Round the side of a padded bench lid runs a band of covering, and this is one of its straight panels. From the lid's lower outer edge, the padding is rounded 12 mm at the bottom, which makes 13 mm over the covering. The top covering starts 8 mm in from the side, at 70 mm height, and its edge, turned down behind this panel to 60 mm height, is sewn to it. Underneath, a timber rail for fastening lies 14 to 59 mm in from the side. Seams to the panels left and right show 190 mm apart. Hands grip it whenever the lid is lifted. Yearly quantity: 160,000.

Hands pull at this panel's lower edge, so it has to be held well underneath: it turns 45 mm under the lid, 31 mm of that on the rail, enough for a row of staples clear of the cut edge. It is 1 mm polyurethane faux leather, cut flat at about 115 x 210 mm, since the straight side curves only one way. At the top it rolls over with a 6 mm radius and ends 8 mm in, against the top covering, so its cut edge is hidden in the crease. One topstitch on that roll, about 7 mm from the edge, passes through the top's allowance behind it. Sideways the panel is 20 mm wider than its pitch: the left edge lies over one neighbour, the right edge runs under the other, and two rows of stitches hold each lap over its whole length.

The model, in FreeCAD:

```python
"""Border field."""

import math

import FreeCAD as App
import Part
from FreeCAD import Vector

LIP_R = 13
FIELD = 190  # seam to seam
WELT_H, WELT_R, WELT_IN = 70, 6, 8  # the border rolls over the top's allowance; its edge is hidden in the top's crease in place of being turned under
STITCH_OFF, STITCH_R, STITCH_DEEP, WELT_STITCH = 5, 0.7, 0.2, 40  # the dent that the thread draws beside each seam; on the border, degrees up its roll
COVER = 1
ALLOWANCE = 10  # of each panel at an upright seam
LAP = 2 * ALLOWANCE  # a turned edge can't follow the rolls, so these seams are lapped and stitched twice through both plies
LAP_STEPS = (COVER / 2, COVER, COVER / 2)  # under, up and over the lid's side: up the side the foam gives a ply's room, under the rail and on top of the roll the plies are squeezed
OVER = -0.5
UNDER = 0.5
WRAP = 45
SIDES = (-1, 1)


def lapped(x, steps, inset=0):
    """The border's way at x, lying so many of a lap's steps further in, and inset under its face: the ends of its lines and rolls, and the middles of its rolls."""
    under, up, over = [steps * step + inset for step in LAP_STEPS]
    top = WELT_H - over
    lip_r, welt_r = LIP_R - inset, WELT_R - inset
    lip_mid, welt_mid = [r * (1 - math.cos(math.radians(45))) for r in (lip_r, welt_r)]
    return [
        Vector(x, WRAP, under),
        Vector(x, up + lip_r, under),
        Vector(x, up + lip_mid, under + lip_mid),
        Vector(x, up, under + lip_r),
        Vector(x, up, top - welt_r),
        Vector(x, up + welt_mid, top - welt_mid),
        Vector(x, up + welt_r, top),
        Vector(x, WELT_IN, top),
    ]


def line(a, b):
    return Part.LineSegment(a, b).toShape()


def trace(points):
    """The edges of a way: line, roll, line, roll, line."""
    a, b, b_mid, c, d, d_mid, e, f = points
    return [
        line(a, b),
        Part.Arc(b, b_mid, c).toShape(),
        line(c, d),
        Part.Arc(d, d_mid, e).toShape(),
        line(e, f),
    ]


def ply(x, steps):
    """The outline of the cloth's section at x."""
    outer, inner = lapped(x, steps), lapped(x, steps, COVER)
    return Part.Wire(
        trace(outer)
        + [line(outer[-1], inner[-1])]
        + trace(inner[::-1])
        + [line(inner[0], outer[0])]
    )


def stitching(x, steps):
    """The dents of the two rows of stitches along a lap whose middle is at x."""
    way = lapped(x, steps)
    path = Part.Wire(trace(way))
    dents = []
    for s in SIDES:
        center = way[0] + Vector(s * STITCH_OFF, 0, STITCH_DEEP - STITCH_R)
        thread = Part.Wire(Part.makeCircle(STITCH_R, center, Vector(0, -1, 0)))
        dents.append(path.makePipeShell([thread], True, False))
    return dents


# A flat-cut field with its face at y = 0. From end to end of its way, its left edge lies on the last field and its right edge runs under the next.
field = Part.makeLoft([ply(-FIELD / 2, OVER), ply(FIELD / 2 + LAP, UNDER)], True, True)
for dent in stitching(ALLOWANCE - FIELD / 2, OVER + ALLOWANCE / (FIELD + LAP)):
    field = field.cut(dent)

STITCH_AT_R = WELT_R + STITCH_R - STITCH_DEEP
STITCH_AT = Vector(
    ALLOWANCE,
    WELT_R - STITCH_AT_R * math.cos(math.radians(WELT_STITCH)),
    WELT_H - WELT_R + STITCH_AT_R * math.sin(math.radians(WELT_STITCH)),
)

# runs from right to left, which keeps the cylinder's seam out of the cloth
welt_run = Vector(-(FIELD + LAP), -LAP_STEPS[1], LAP_STEPS[2])
welt_run.normalize()
welt_stitch = Part.makeCylinder(STITCH_R, 2 * FIELD, STITCH_AT - welt_run * FIELD, welt_run)

result = field.cut(welt_stitch)
Part.show(result)
```
